At each end of a gantry's beam the carriage runs against a rubber buffer. The block that holds it also props up a cable tray. Datum: a point on the beam end's top face, 9.5 mm in front of the upright that closes the beam.

- The beam end has two M5 threads, 10 mm either side of the datum across the beam. Screws through the tray reach them.
- The tray, 59 mm wide and centred on the datum, lies 52 mm up.
- The buffer is 25 mm across, with an M6 stud 8 mm long. Its axis lies 35.5 mm up and 18.5 mm toward the beam's middle. Its foot must stand 19 mm from the upright.
- A guide rail ends 24 mm from the upright. One of the two uprights has a cable window behind the buffer, from 27 mm up.
- A cover skirt stands 32.5 mm from the datum, on the side away from the buffer.
- Worst push: 1,010 N, the motor's peak, along the buffer.
- One piece for both ends; 120 a year.

The push is best led straight into the upright. So the block fills the 19 mm between buffer foot and upright and leans flat on the upright's face. At the end with the window the push passes 8.5 mm above the face that is left. There the two M5 screws keep the block from tipping, with 1,010 x 8.5 / 9.5 = 900 N between them. On the 25 mm circle under the rubber, 1,010 N is 2 MPa.

Aluminium 6061-T6 is ample for that, and a plain block, 56 x 19 x 52 mm, is quick to mill. The 56 mm width covers the whole buffer on one side and stays 8 mm off the cover skirt on the other. The height is the tray's.

The M5 screws run down through the full 52 mm, so the same pair clamps tray and block to the beam. The nearer one passes 8.5 mm from the buffer's axis, which leaves 2.75 mm of metal between the two holes.

At one end of the beam the buffer faces one way, at the other end the opposite way. The M6 thread therefore goes right through, and one piece serves both.

CAD program (CadQuery, mm):

```python
"""X buffer block. The brief's datum lies at x = -71.5, y = 0, z = 0; x runs across the beam and grows toward its middle, y runs along it, z is up."""

import cadquery as cq

CLEARANCE = {2.5: 2.9, 3: 3.4, 4: 4.5, 5: 5.5, 6: 6.6, 8: 9}
RAIL_SEAT = 958
X_GUIDE_BLOCK_H = 28
X_BUFFER_X, X_BUFFER_BLOCK = -53, ((-96, -40), 19)
X_TRAY_Z = 1010
X_CHAIN_X = -71.5
SADDLE_Z = (RAIL_SEAT + X_GUIDE_BLOCK_H, 1001)
BUFFER_D = 6
X_TRAY_SCREW_D = 5
X_TRAY_SCREW_PITCH = 20


def size(span):
    return span[1] - span[0]


def make_x_buffer_block():  # also carries the chain tray; tapped through, so that it serves at both ends
    x, t = X_BUFFER_BLOCK
    height = X_TRAY_Z - RAIL_SEAT
    return (
        cq.Workplane("XY", origin=(x[0], 0, 0))
        .box(size(x), t, height, centered=(False, True, False))
        # clearance holes for the chain tray's screws
        .copyWorkplane(cq.Workplane("XY", origin=(X_CHAIN_X, 0, height)))
        .rarray(X_TRAY_SCREW_PITCH, 1, 2, 1)
        .hole(CLEARANCE[X_TRAY_SCREW_D])
        # tapped hole for the buffer
        .copyWorkplane(cq.Workplane("XZ", origin=(0, -t / 2, 0)))
        .pushPoints([(X_BUFFER_X, sum(SADDLE_Z) / 2 - RAIL_SEAT)])
        .hole(BUFFER_D)
    )


result = make_x_buffer_block()
```
